One end of a vacuum's brush roller runs in this piece. It comes out with the roller when the owner cleans off hair, so it must drop into its seat by hand and must not turn there.

Datum: shaft axis, and the shaft's end; mm.
- Shaft: stainless steel, diameter 5, 1,100 rpm.
- The roller's plastic shoulder, 7.4 across, ends 7 before the shaft's end.
- Seat: a pocket open downward, from 6.95 before the shaft's end to 1.95 beyond it, 12.4 wide at its mouth and narrowing by 0.6 degrees a side; roof 4.15 above the axis. A removable frame closes it 4.2 below.
- Load: 2 N running, 7.5 N for moments when the roller jams.
- Fine dust and hair; no oiling by the owner.
- 150,000 a year.

Dry running against steel points to acetal, and the shape suits a simple two-part mould with one core pin. The shaft enters 6.7 mm deep. Even the jam load gives only 7.5 / (5 x 6.3) = 0.24 MPa, and the surface speed is 0.3 m/s, so no separate bush is needed.

The bore is 5.15, which leaves 0.15 mm of play, with a chamfer at its mouth for fitting by hand. It is blind: 1.4 mm of end wall keep hair away from the shaft's end, with 0.3 mm of room before it.

Outside it is 12 wide, 8.2 high and 8.4 long. Being wider than the gap between roof and frame, it can't turn. Rounded corners of 3 mm help it into the pocket. The inner face stands 0.3 mm off the roller's shoulder and limits its end play.

The model, in CadQuery:

```python
"""Bearing block. The shaft's axis is z, its end lies at z = 89, and y points up."""

import cadquery as cq

DRAFT = 0.6
BLOCK = (82.3, 90.7, 12, 8.2)
RUN, LEAD_IN = 0.15, 0.4  # play on the diameter of a moulded plain bearing; chamfer at a fit's mouth

ROD_D = 5
ROD_X = (-69, 89)

start, end, wide, high = BLOCK
profile = cq.Sketch().rect(wide, high).vertices().fillet(3)

block = (
    cq.Workplane("XY", origin=(0, 0, start))
    .placeSketch(profile)
    .extrude(end - start, taper=DRAFT)
    .faces("<Z")
    .workplane(origin=(0, 0, start))
    .cskHole(ROD_D + RUN, ROD_D + RUN + 2 * LEAD_IN, 90, depth=ROD_X[1] + 0.3 - start)
)

result = block
```
